- The moving part of a robot's thumb. It bends through 85 degrees and presses objects against the fingers.
- Hinge: a 3 mm pin, held in two lugs that stand 14 mm apart.
- Drive: a lead-screw rod with 13 mm of stroke, parallel to the straight thumb and 7 mm from the hinge on the thumb's outer side. Its clevis is 4.4 mm wide. A 10 mm link leads from the clevis to a 2 mm pin in the thumb.
- Torque about the hinge: 0.5 N m, for moments 0.9 N m.
- The tip should reach 60 to 70 mm from the hinge and meet the fingers with its pad.
- Touched by people, so no sharp edges.
- 1,000 a year.

The stroke settles the lever. Over 85 degrees a pin on radius r travels 2 r sin 42.5°, so 13 mm allows at most 9.6 mm. I put the link's pin 6.5 mm to the side of the hinge and 6 mm behind it, a radius of 8.8 mm. It then swings evenly to both sides of its widest point and uses 12 mm of the stroke.

The root is a tongue 13.4 mm wide with 0.3 mm of play to each lug. A 4.8 mm slot splits it, so the clevis and link work in its middle and push without twisting it. The hinge hole is 3.2 mm and turns on its pin; the link pin's hole is reamed 0.08 mm tight and holds.

Beyond the root the thumb is one rigid piece, which ends 64 mm from the hinge. Its last half curves toward the fingers and ends in a dome. I sinter it from PA12, which forms slot and curve together without a tool.

The brief forbids sharp edges. Left plain, the thumb would have them where its body is cut square, 10.5 mm from the hinge, and all round tongue and slot. So the rim of that cut has a radius of 1 mm, and the edges of tongue and slot 0.5 mm. The slot stops at the body, so it cuts no notch into the rim. Only the mouths of the two pin holes stay square, which keeps the pins' full seat; at 3.2 mm and less they are too narrow for a fingertip.

The model, in CadQuery:

```python
"""Thumb."""

import math
import cadquery as cq


def cross_section(z, x0, x1, y0, y1, n, mid):
    """The outline across Z at z: x0 to x1 wide at height mid, y0 to y1 high. n: 2 an ellipse, 3 full, 6 nearly square."""
    x, half, edges = (x0 + x1) / 2, (x1 - x0) / 2, []
    for high in (y1 - mid, y0 - mid):
        turns = [k * math.pi / 200 for k in range(201)]
        rise = [abs(math.sin(t)) ** (2 / n) if 0 < k < 200 else 0 for k, t in enumerate(turns)]
        fine = [complex(x + half * math.copysign(abs(math.cos(t)) ** (2 / n), math.cos(t)), mid + high * r) for t, r in zip(turns, rise)]
        run = [0]
        for a, b in zip(fine, fine[1:]):
            run.append(run[-1] + abs(b - a))
        points = [fine[0]]
        for k in range(1, 12):
            s = run[-1] * k / 12
            i = max(j for j, length in enumerate(run) if length <= s)
            points.append(fine[i] + (fine[i + 1] - fine[i]) * (s - run[i]) / (run[i + 1] - run[i]))
        points.append(fine[-1])
        ways = [cq.Vector(0, math.copysign(run[-1] / 12, way * high), 0) for way in (1, -1)]
        edges.append(cq.Edge.makeSpline([cq.Vector(p.real, p.imag, z) for p in points], tangents=ways, parameters=list(range(13)), scale=False))
    return cq.Wire.assembleEdges(edges)


def rounded(s, depth):
    """Rows that close the end s over depth with a dome."""
    z, x0, x1, y0, y1, n, mid = s
    x, out = (x0 + x1) / 2, []
    for f in (0.12, 0.2, 0.3, 0.4, 0.5, 0.6, 0.7, 0.8, 0.87, 0.93, 0.97, 0.99, 1):
        out.append((z + depth * (1 - math.sqrt(1 - f * f)), x + (x0 - x) * f, x + (x1 - x) * f, mid + (y0 - mid) * f, mid + (y1 - mid) * f, n, mid))
    return out


def even(rows):
    """Rows at even steps, on curves that pass through the given ones and never overshoot them: a loft through uneven sections bulges."""
    steps = [math.hypot(b[0] - a[0], max(abs(v - u) for u, v in zip(a[1:5], b[1:5]))) for a, b in zip(rows, rows[1:])]
    rates = [[(v - u) / h for u, v in zip(a, b)] for a, b, h in zip(rows, rows[1:], steps)]
    slopes = [rates[0], *([2 * p * q / (p + q) if p * q > 0 else 0 for p, q in zip(a, b)] for a, b in zip(rates, rates[1:])), rates[-1]]
    out, count = [], len(rows) + 4
    for i in range(count):
        s, k = i * sum(steps) / (count - 1), 0
        while k < len(steps) - 1 and s > steps[k]:
            s, k = s - steps[k], k + 1
        t, h = s / steps[k], steps[k]
        out.append([(1 + 2 * t) * (1 - t) ** 2 * a + t * (1 - t) ** 2 * h * p + t * t * (3 - 2 * t) * b + t * t * (t - 1) * h * q for a, b, p, q in zip(rows[k], rows[k + 1], slopes[k], slopes[k + 1])])
    return out


def body(rows, depth):
    """A smooth solid along Z through rows (z, x0, x1, y0, y1, n), with a dome of that depth inside the first z and a square end at the last."""
    rows = [(*r, (r[3] + r[4]) / 2) for r in rows]
    rows = even(rounded(rows[0], depth) + rows[1:])
    return cq.Workplane(obj=cq.Solid.makeLoft([cross_section(*r) for r in rows]))


def wrap(outline, *wheels):
    """Draws the outline that a band takes round circles (u, v, radius), anticlockwise; a negative radius is a hollow, 0 a corner. The first is a circle."""
    spans = []
    for (u0, v0, r0), (u1, v1, r1) in zip(wheels, wheels[1:] + wheels[:1]):
        spans.append(math.atan2(v1 - v0, u1 - u0) - math.acos((r0 - r1) / math.hypot(u1 - u0, v1 - v0)))
    for k, (u, v, r) in enumerate(wheels):
        start, sweep = spans[k - 1], math.copysign((math.copysign(1, r) * (spans[k] - spans[k - 1])) % math.tau, r)
        on = [(u + r * math.cos(start + sweep * f), v + r * math.sin(start + sweep * f)) for f in (0, 0.5, 1)]
        outline = outline.lineTo(*on[0]) if k else outline.moveTo(*on[0])
        if r:
            outline = outline.threePointArc(on[1], on[2])
    return outline.close()


THUMB = 64
FINGER_LEVER = (6.5, 6)
LINK_PIN = 2
NYLON_GRIP = 0.08
RIM_ROUND, TONGUE_ROUND = 1, 0.5  # the radii on the rim of the body's square end, and on tongue and slot


# The tongue between the two lugs: two cheeks with the link's slot between them, and the holes for the hinge pin and the link's pin.
cheek = wrap(
    cq.Workplane("YZ", origin=(2.4, 0, 0)),
    (0, 0, 3.8), (-7.6, -4.8, -3.8), (-6, -13, 0), (8, -13, 0), (*FINGER_LEVER, 3),
).extrude(6.7 - 2.4)
# all edges but those of the feet, which lie inside the body; the holes come after, so their mouths stay square
cheek = cheek.edges("not(|X or <Z)").fillet(TONGUE_ROUND)
pins = (
    cq.Workplane("YZ")
    .moveTo(*FINGER_LEVER).circle((LINK_PIN - NYLON_GRIP) / 2)
    .moveTo(0, 0).circle(1.6)
    .extrude(7, both=True)
)
tongue = cheek.mirror("YZ", union=True).cut(pins)


thumb = body(
    [
        (-THUMB, -9, 9, -18, -2, 3),
        (-48, -10, 10, -14, 4, 3),
        (-32, -10.5, 10.5, -10.5, 10, 3),
        (-10.5, -10.5, 10.5, -10.5, 10.5, 3.2),
    ],
    depth=10,
)
thumb = thumb.faces(">Z").edges().fillet(RIM_ROUND)

result = thumb.union(tongue)
```
